Inside the cloth tube at the root of a glove's thumb, something must hold down the cord that closes the thumb. The cord runs through a small metal guide, 5 mm long and 11 mm wide, in the middle of the palm side, from 6 to 1 mm behind the plane where the thumb's leather begins. With the joint bent by 60° and 127 N in the cord, the guide is pulled away from the bone with 110 N. The tube's inside is a round of 11.7 mm radius, drawn out 4 mm toward the palm, and the thumb in it is 21 mm wide. The tube's inner edge lies 5.7 mm behind the plane near the palm, 6 mm in the middle of the palm side and about 14 mm on the back, where only a narrow tongue runs on to 23 mm, and nothing may stand out of it. Twenty are needed a year.

Thin cloth and its seams shouldn't carry 110 N, so a closed ring of nylon webbing takes the load round the thumb to its back. The webbing is 0.5 mm thick, which leaves the thumb its 21 mm even where the ring is double.

The ring's rear edge is cut aslant like the tube's, so the band is wide on the back, where it presses on the thumb, and narrowest near the palm, at about 5.7 mm. There each side carries 55 N: 55 / (5.7 × 0.5) = 19 MPa, little for nylon webbing. In the middle of the palm side it is 6 mm wide, enough for the 5 mm guide.

The ends lap by 15 mm, which gives room for several bar tacks. The lap starts on one side and runs toward the back, away from the guide.

The part in CadQuery (millimetres):

```python
"""Thumb root band."""

import math
import cadquery as cq

CLOTH = 0.8
THUMB = (12.5, 10, 15, ((40, 43),))
KEEL = 4  # a digit is cut this much deeper on the palm's side, for its guides
GUSSETS = {THUMB: (10, 4, 205, 23)}
ROOT_LAP, ROOT_TUCK = 15, 30  # a root band's ends lap by this length, after the inner one has turned in through this angle
BAND_T = 0.5


def sin(angle):
    return math.sin(math.radians(angle))


def cos(angle):
    return math.cos(math.radians(angle))


def rolled(runs, thickness, width, start):
    """A strip that is wrapped anticlockwise from start: runs of (straight, angle, inner radius)."""
    strip = cq.Workplane("ZY").moveTo(*start)
    (x, y), heading = start, 0
    inner = []
    for straight, angle, radius in runs:
        x, y = x + straight * cos(heading), y + straight * sin(heading)
        strip = strip.lineTo(x, y)
        outer = radius + thickness
        cx, cy = x - outer * sin(heading), y + outer * cos(heading)
        turns = [heading, heading + angle / 2, heading + angle]
        middle, end = [(cx + outer * sin(a), cy - outer * cos(a)) for a in turns[1:]]
        strip = strip.threePointArc(middle, end)
        inner.append([(cx + radius * sin(a), cy - radius * cos(a)) for a in turns])
        (x, y), heading = end, heading + angle
    for first, middle, end in reversed(inner):
        strip = strip.lineTo(*end).threePointArc(middle, first)
    return strip.lineTo(start[0], start[1] + thickness).close().extrude(width)


def root_trim(size):
    """Cloth round a digit's root is cut aslant, and ends clear of the webs."""
    mean, less, short, tongue = GUSSETS[size]
    slant = cq.Plane(origin=(-mean, 0, -KEEL / 2), normal=(size[0], -less * sin(short), -less * cos(short)))
    return cq.Workplane(slant).rect(4 * size[0], 4 * size[0]).extrude(tongue)


def root_wrap(size):
    """Once round a digit from its right side; there the end turns in and laps the start, and three bar tacks close the ring."""
    radius, step = size[0] - CLOTH - BAND_T, BAND_T + 0.05
    ease = step * (1 + sin(ROOT_TUCK)) / (1 - cos(ROOT_TUCK))
    return [(KEEL, 180, radius), (KEEL, 180 - ROOT_TUCK, radius), (step, ROOT_TUCK, radius - ease),
            (KEEL + ease * sin(ROOT_TUCK) - step * cos(ROOT_TUCK), math.degrees((ROOT_LAP - KEEL) / (radius - step + BAND_T / 2)), radius - step)]


size = THUMB

webbing = rolled(root_wrap(size), BAND_T, GUSSETS[size][-1], (-KEEL, CLOTH - size[0])).intersect(root_trim(size))

result = webbing
```
